Two of these run along the bottom of a welding robot's cart, one left, one right; 600 a year. Lengths are from the cart's front.

The chassis is a flat welded frame, 1070 × 600 mm outside and 30 mm high, with a deck welded on top. At both ends the piece meets an end member of 40 mm width. Two cross members butt against its inner face at 270 and 635 mm. Steel pads for casters and feet are welded underneath at both ends. The feet stand at 48 and 1022 mm, 20 mm in from the outer face, and their M12 studs rise 12 mm above the frame's underside.

Worst case, with the arm stretched to one side, is about 800 N on one piece, coming down at 272 mm. The floor is wet at times, so no open tube ends, please.

With 30 mm of height and a welded frame, standard box section does the job: S235, 40 × 30 × 2 mm, sawn, drilled and coated after welding.

Both ends are mitred at 45°, 1070 mm on the long side and 990 on the short. The end members then close the tube, and no caps have to be made and welded in.

The piece spans 974 mm between the feet. With 800 N at 224 mm from the front foot, the moment is 800 × 0.224 × 0.75 / 0.974 = 138 N m. The section modulus is about 2390 mm³, so the stress is 58 N/mm², a quarter of the steel's yield, without counting the deck.

Only two holes are needed, 14 mm wide in the lower wall, on the middle line and 48 mm from each end. They let the M12 studs rise into the tube with 1 mm to spare all round, so the feet can be screwed up and down.

The model, in CadQuery:

```python
"""Chassis side. It lies along x about its middle, so the cart's front and rear are at 535 mm either way; z is up, and the long, outer side is at +y."""

import cadquery as cq

CART_L, CHASSIS_H, TUBE, TUBE_WALL, TUBE_R = 1070, 30, 40, 2, 3
LEVELLER_AT = (280, 48)

w, h, length = TUBE, CHASSIS_H, CART_L - TUBE

bore = (
    cq.Workplane("XY")
    .box(length + 2 * w, w - 2 * TUBE_WALL, h - 2 * TUBE_WALL)
    .edges("|X")
    .fillet(TUBE_R - TUBE_WALL)
)
mitres = (
    cq.Workplane("XY")
    .polyline([(-length / 2 + w, -w), (length / 2 - w, -w), (length / 2 + w, w), (-length / 2 - w, w)])
    .close()
    .extrude(h, both=True)
)
leveller_holes = (
    cq.Workplane("XY", origin=(0, 0, -CHASSIS_H / 2))
    .pushPoints([(side * (CART_L / 2 - LEVELLER_AT[1]), 0) for side in (-1, 1)])
    .circle(14 / 2)
    .extrude(TUBE_WALL)
)

result = (
    cq.Workplane("XY")
    .box(length + 2 * w, w, h)
    .edges("|X")
    .fillet(TUBE_R)
    .cut(bore)
    .intersect(mitres)
    .cut(leveller_holes)
)
```
